This part carries the motor and reducer that roll a welding robot's hollow forearm; 200 are needed a year. Measured from the drive's axis and the motor's flange face, the motor has a 50 mm pilot and M5 holes 35 mm above, below and to each side; the reducer, 70 mm across and 25.5 long with eight M3 threads on 61 mm, starts 13 mm forward, and a fixed gear housing 38.6 mm forward. A turning 53.6 mm cable tube runs parallel, 46.7 mm inboard and 46.7 mm below; a grease hood needs two M3 threads in front, 88 mm apart, square to the line joining both axes. The elbow casting offers two outward-facing pads 31.3 mm outboard, above and below an 84 mm opening and ending 59 mm from the axis, under a cover 45.3 mm outboard; the pinion pushes with up to 1.8 kN, and the gear mesh must survive removal.

The pinion's 1.8 kN and a mesh that must come back unchanged call for one stiff block with both bores in line. I mill it from 6061 bar, 38.5 mm thick, which leaves 0.1 mm to the gear housing.

A 70 mm bore, 25.5 deep, takes the reducer, and a 50 mm bore takes the motor's pilot. The 13 mm wall between them is clamped from both sides. The reducer's screws are countersunk because the motor's flange covers them.

The body is 80 mm high and passes the 84 mm opening. Ears 14 mm thick reach 58 mm up and down and lie on the pads. Four M6 screws hold them, with heads sunk 6.5 mm to clear the cover, and two 6 mm dowels, 100 mm apart, bring the centre distance back after service.

A 56 mm round cut clears the cable tube by 1.2 mm. It leaves 3 mm of metal beside the reducer's bore. The block is anodised, with its fits masked.

The part in build123d (millimetres):

```python
"""J4 bracket, drawn in the elbow's coordinates: X points forward along the drive, Y outboard and Z up.
The drive's axis lies at y = 46.67, z = 226.67, the motor's flange face at x = 143, and the cable tube's axis at y = 0, z = 180."""

import math
from typing import NamedTuple
from build123d import *

ELBOW_UP = 180
FLOOR = Location()
X, Y, Z = Vector(1, 0, 0), Vector(0, 1, 0), Vector(0, 0, 1)
OUT = Mode.SUBTRACT
PITCH = {3: 0.5, 4: 0.7, 5: 0.8, 6: 1.0, 8: 1.25, 10: 1.5, 12: 1.75, 14: 2.0, 16: 2.0, 22: 1.5, 36: 1.5}
TAP_DRILL = {3: 2.5, 4: 3.3, 5: 4.2, 6: 5.0, 8: 6.8, 10: 8.5, 12: 10.2, 14: 12.0, 16: 14.0, 22: 20.5, 36: 34.5}
CLEARANCE = {3: 3.4, 4: 4.5, 5: 5.5, 6: 6.6, 8: 9, 10: 11, 12: 13.5, 14: 15.5, 16: 18}
COUNTERBORE = {3: 6.5, 4: 8, 5: 10, 6: 11, 8: 15, 10: 18, 12: 20, 14: 24, 16: 26}
SUNK_HEAD = 2.24
DRILL_POINT = 0.3
LEAD_IN = 0.5
RING_LEAD_SLOPE = math.tan(math.radians(30))


def polar(r, angle):
    return r * math.cos(math.radians(angle)), r * math.sin(math.radians(angle))


def circle_of(pcd, count, first=0):
    return [polar(pcd / 2, first + 360 * k / count) for k in range(count)]


def grid(us, vs):
    return [(u, v) for v in vs for u in us]


def on_x(x, spots):
    return [Vector(x, u, v) for u, v in spots]


def on_y(y, spots):
    return [Vector(u, y, v) for u, v in spots]


def on_z(z, spots):
    return [Vector(u, v, z) for u, v in spots]


def shifted(spots, du, dv):
    return [(u + du, v + dv) for u, v in spots]


def along(at, way, x_dir=None):
    """The place of a round piece whose own Z points that way."""
    way = Vector(way)
    return Plane(at, x_dir or (Y if abs(way.X) > 0.99 else X - way * way.X), way).location


def point(frame, at):
    return (frame * Pos(at)).position


def heading(frame, way):
    return point(frame, way) - frame.position


class Cut(NamedTuple):
    """A machined feature, from its mouth along way: drill, tap, ream, sink, seat (flat floor), bore (a seat that fits), groove or face.
    A bore that an O-ring slides into has a long lead."""
    kind: str
    at: Vector
    way: Vector
    d: float
    depth: float
    cored: float = 0
    through: bool = False
    above: float = 0
    outline: object = None
    lead: float = 0

    def seen_from(self, place):
        back = place.inverse()
        return self._replace(at=point(back, self.at), way=heading(back, self.way))


def drilled(spots, way, d, depth, through=True, above=0):
    return [Cut("drill", Vector(p), way, d, depth, through=through, above=above) for p in spots]


def tapped(spots, way, m, depth, through=False, above=0):
    return [Cut("tap", Vector(p), way, m, depth, through=through, above=above) for p in spots]


def reamed(spots, way, d, depth, through=False, above=0):
    return [Cut("ream", Vector(p), way, d, depth, through=through, above=above) for p in spots]


def seat(at, way, d, depth, cored=0, above=0):
    return [Cut("seat", Vector(at), way, d, depth, cored, above=above)]


def bore(at, way, d, depth, cored=0, through=False, above=0, lead=0):
    return [Cut("bore", Vector(at), way, d, depth, cored, through, above, lead=lead)]


def faced(at, way, outline, depth):
    """Clears the flat face outline, which lies in the plane through at, to that depth."""
    return [Cut("face", Vector(at), way, 0, depth, outline=outline)]


def pilot_depth(cut):
    """How deep the full diameter of the drill goes under a tap or a reamer."""
    return cut.depth if cut.through else cut.depth + (3 * PITCH[cut.d] if cut.kind == "tap" else 0.6)


def cutter(cut):
    """The metal that a feature takes away."""
    r, deep, top = cut.d / 2, cut.depth, -cut.above
    if cut.kind == "face":
        return Solid.extrude(cut.outline, cut.way * deep)
    if cut.kind == "groove":
        return turned(rectangle(cut.cored / 2, r, top, deep), along(cut.at, cut.way))
    if cut.kind == "sink":
        edge = [(r, top), (r, 0), (1, r - 1), (0, r - 1)]
    elif cut.kind == "bore":
        mouth = r + (cut.lead * RING_LEAD_SLOPE or LEAD_IN)
        edge = [(mouth, top), (mouth, 0), (r, cut.lead or LEAD_IN), (r, deep), (0, deep)]
    elif cut.kind == "seat" or cut.through:
        edge = [(r, top), (r, deep), (0, deep)]
    elif cut.kind == "drill":
        edge = [(r, top), (r, deep), (0, deep + DRILL_POINT * cut.d)]
    else:
        small, end = TAP_DRILL[cut.d] if cut.kind == "tap" else cut.d - 0.2, pilot_depth(cut)
        edge = [(r, top), (r, deep), (small / 2, deep), (small / 2, end), (0, end + DRILL_POINT * small)]
    corners = [(a, 0, b) for a, b in dict.fromkeys([(0, top), *edge])]
    return along(cut.at, cut.way) * Solid.revolve(Face(Wire.make_polygon(corners)), 360, Axis.Z)


def machine(cuts, place=None):
    """Takes the features out of the part that is being built; place is where that part lies among them."""
    for kinds in (("face",), ("seat", "groove"), ("bore",), ("sink",), ("drill", "tap", "ream")):
        tools = [cutter(c.seen_from(place) if place else c) for c in cuts if c.kind in kinds]
        if tools:
            add(tools, mode=OUT)


class Screws(NamedTuple):
    """A set of screws: where their heads bear, the way they point, and how much they clamp before their thread grips."""
    m: int
    length: float
    spots: list
    way: Vector
    grip: float
    sunk: bool = False

    def at(self, depth):
        return [p + self.way * depth for p in self.spots]

    def clear(self, start=0, end=None, recess=0, above=0):
        """Clearance holes from start to end, with a counterbore of depth recess or a countersink."""
        holes = drilled(self.at(start), self.way, CLEARANCE[self.m], (self.grip if end is None else end) - start, above=recess + above)
        if recess:
            holes += [Cut("seat", p, self.way, COUNTERBORE[self.m], recess, above=above) for p in self.at(-recess)]
        if self.sunk and not start:
            holes += [Cut("sink", p, self.way, SUNK_HEAD * self.m, 0, above=above) for p in self.spots]
        return holes

    def taps(self, through=0, above=0):
        return tapped(self.at(self.grip), self.way, self.m, through or self.length - self.grip + 2 * PITCH[self.m], bool(through), above)

    def places(self, frame):
        return [frame * along(p, -self.way) for p in self.spots]

    def on_washers(self, thick, d, recess, end, above=0):
        """Clearance holes under washers of that thickness, each sunk in a seat of diameter d."""
        seats = [Cut("seat", p, self.way, d, recess, above=above) for p in self.at(thick - recess)]
        return drilled(self.at(thick), self.way, CLEARANCE[self.m], end, above=recess + above) + seats

    def washers(self, frame, thick):
        return [frame * along(p, -self.way) for p in self.at(thick)]


def block(x0, x1, y0, y1, z0, z1):
    return Solid.make_box(abs(x1 - x0), abs(y1 - y0), abs(z1 - z0), Plane((min(x0, x1), min(y0, y1), min(z0, z1))))


def outline(corners, plane=Plane.XY):
    """A flat face through corners (u, v) or (u, v, radius)."""
    flat = Face(Wire.make_polygon([c[:2] for c in corners]))
    for u, v, r in (c for c in corners if len(c) == 3):
        flat = flat.fillet_2d(r, [min(flat.vertices(), key=lambda p: math.hypot(p.X - u, p.Y - v))])
    return plane * (flat if flat.normal_at().Z > 0 else -flat)


def rectangle(u0, u1, v0, v1, r=0):
    return [(u, v, r) if r else (u, v) for u, v in ((u0, v0), (u1, v0), (u1, v1), (u0, v1))]


def floor_plane(z):
    return Plane.XY.offset(z)


def turned(profile, place=FLOOR):
    """A body of revolution from its half section: (radius, height) or (radius, height, fillet)."""
    return place * Solid.revolve(outline(profile, Plane.XZ), 360, Axis.Z)


FAR_SEAT = 92
J4_MODULE, J4_TEETH, J4_MOTOR_ANGLE = 1.5, (30, 58), 45
J4_DRIVE_AT = shifted([polar(J4_MODULE * sum(J4_TEETH) / 2, J4_MOTOR_ANGLE)], 0, ELBOW_UP)[0]
BRACKET_FROM, BRACKET_TO, BRACKET_HALF, BRACKET_EAR, BRACKET_SEAT = 143, 181.5, 40, 58, 78  # the J4 drive's bracket, and its seat in the far wall
BRACKET_MIDDLE, BRACKET_HOLES = (BRACKET_FROM + BRACKET_TO) / 2, (J4_DRIVE_AT[1] - 50, J4_DRIVE_AT[1] + 50)
J4_BRACKET_SCREWS = Screws(6, 20, on_y(FAR_SEAT - 6.5, grid((BRACKET_MIDDLE - 11.5, BRACKET_MIDDLE + 11.5), BRACKET_HOLES)), -Y, FAR_SEAT - 6.5 - BRACKET_SEAT)
BRACKET_DOWELS = on_y(BRACKET_SEAT, grid([BRACKET_MIDDLE], BRACKET_HOLES))


class Bar(NamedTuple):
    """A length of flat bar or square tube between two corners, sawn across axis."""
    size: tuple
    axis: str
    cuts: list = ()
    wall: float = 0


class Servo(NamedTuple):
    name: str
    frame: float
    pilot: float
    pcd: float
    hole: float
    flange: float
    shaft: float
    reach: float
    key: float
    stator: float
    brake: float
    encoder: float
    grams: float

    @property
    def back(self):
        return self.stator + self.brake

    @property
    def spigot(self):
        return 5 if self.frame > 100 else 3

    @property
    def key_top(self):
        return self.shaft / 2 + KEY_PROUD[self.key]

    @property
    def end_tap(self):
        return tapped([(0, 0, self.reach)], -Z, 6 if self.key else 4, 14 if self.key else 10) if self.shaft > 8 else []

    @property
    def power_socket(self):
        return Vector(0.39 * self.frame, 0, -self.back - 0.6 * self.encoder)

    @property
    def signal_socket(self):
        return Vector(-0.39 * self.frame, 0, -self.back - 0.6 * self.encoder)


ROLL_SERVO = Servo("AC servo motor 60 frame 400 W 1.27 N m 220 V with 24 V brake and absolute encoder", 60, 50, 70, 5.5, 7, 14, 28, 0, 62, 26, 18, 1500)
KEY_PROUD = {2: 0.8, 6: 2.5}
WAVE_D = 70
WAVE_SHAFT_END = 15
J4_WAVE_BACK = BRACKET_FROM + ROLL_SERVO.reach - WAVE_SHAFT_END
J4_MOTOR = along((BRACKET_FROM, *J4_DRIVE_AT), X) * Rot(0, 0, J4_MOTOR_ANGLE + 90)
J4_WAVE_SCREWS = Screws(3, 20, on_x(BRACKET_FROM, shifted(circle_of(61, 8, 22.5), *J4_DRIVE_AT)), X, J4_WAVE_BACK - BRACKET_FROM, True)
J4_MOTOR_SCREWS = Screws(5, 14, [point(J4_MOTOR, p) for p in on_z(-ROLL_SERVO.flange, circle_of(ROLL_SERVO.pcd, 4, 45))], X, ROLL_SERVO.flange)
HOOD_SCREWS = Screws(3, 8, on_x(BRACKET_TO + 2.5, shifted(circle_of(88, 2, J4_MOTOR_ANGLE + 90), *J4_DRIVE_AT)), -X, 2.5)
BRACKET_LONG, BRACKET_INNER = BRACKET_TO - BRACKET_FROM, FAR_SEAT - 85
BRACKET_STEPS = [cut for s in (-1, 1) for face in [outline(rectangle(BRACKET_FROM - 11, BRACKET_TO + 11, BRACKET_INNER - 11, BRACKET_SEAT, 10.5), floor_plane(J4_DRIVE_AT[1] + s * BRACKET_EAR))]
                 for cut in faced(face.center(), -Z * s, face, BRACKET_EAR - BRACKET_HALF)]
J4_BRACKET = Bar((BRACKET_FROM, BRACKET_TO, BRACKET_INNER, FAR_SEAT, J4_DRIVE_AT[1] - BRACKET_EAR, J4_DRIVE_AT[1] + BRACKET_EAR), "Z",
                 [*bore((BRACKET_TO, *J4_DRIVE_AT), -X, WAVE_D, BRACKET_TO - J4_WAVE_BACK), *bore((J4_WAVE_BACK, *J4_DRIVE_AT), -X, ROLL_SERVO.pilot, J4_WAVE_BACK - BRACKET_FROM, through=True), *HOOD_SCREWS.taps(),
                  *(cut for x, way in ((BRACKET_TO, -X), (BRACKET_FROM, X)) for cut in seat((x, 0, ELBOW_UP), way, 56, BRACKET_LONG / 2)), *J4_WAVE_SCREWS.clear(), *J4_MOTOR_SCREWS.taps(),
                  *J4_BRACKET_SCREWS.clear(recess=6.5), *reamed([p + Y * (FAR_SEAT - BRACKET_SEAT) for p in BRACKET_DOWELS], -Y, 6.02, FAR_SEAT - BRACKET_SEAT, True), *BRACKET_STEPS])
piece = J4_BRACKET

solid = block(*piece.size)
with BuildPart() as part:
    add(solid)
    if piece.wall:
        axis, k = getattr(Axis, piece.axis), "XYZ".index(piece.axis)
        fillet(part.edges().filter_by(axis), 2 * piece.wall)
        room = block(*(v + (piece.wall if i // 2 != k else 0) * (-1 if i % 2 else 1) for i, v in enumerate(piece.size)))
        add(room.fillet(piece.wall, room.edges().filter_by(axis)), mode=OUT)
    machine(piece.cuts)

result = part.part
```
